- Job: stiff backing for the rubber seal at each end of a small linear bushing, and end stop for the plastic ball retainer inside.
- It enters through a 12.7 mm mouth and lies flat on a shoulder. The shoulder's inner edge is 12.2 mm across at four ribs and 12.4 mm at the channels between them.
- The groove above the shoulder is 13.1 mm across and 1 mm long; the rubber needs 0.6 mm of that length. The rubber's rim springs out into this groove behind the mouth, and it alone keeps the ring from being pushed out.
- The rubber is bonded to the outer face. Its bore there is 8.3 mm, and its lip must be free to flex.
- The retainer bears on the inner face, between about 8.4 and 12.3 mm diameter, with up to 10 N.
- An 8 mm shaft runs through it and must never touch it.
- Grease, −10 to +80 °C; 2,000,000 a year.

The outside diameter has only 0.3 mm to live in: under 12.7 mm to pass the mouth, over 12.4 mm to rest on the shoulder. I choose 12.6 mm, which gives 0.05 mm a side going in and at least 0.1 mm of seat all round when centred.

A flat washer does the whole job, so at two million a year it is pierced and blanked from DC01 strip in one compound die. Phosphating gives the rubber a surface to bond to.

Thickness is 0.3 mm, inside the 0.4 mm that the rubber leaves. The 9 mm bore clears the shaft by 0.5 mm a side and leaves the rubber's inner 0.35 mm unsupported, so the lip can flex. The web is then 1.8 mm wide, six times the thickness, which blanks easily, and it covers most of the retainer's end face.

CAD program (OpenSCAD, mm):

```openscad
// End ring.

$fn = 96;

ring_d = 12.6;  // just passes the mouth, and traps the rubber's rim behind it under thrust
ring_bore = 9;
ring_t = 0.3;

linear_extrude(ring_t)
    difference() {
        circle(d = ring_d);
        circle(d = ring_bore);
    }
```
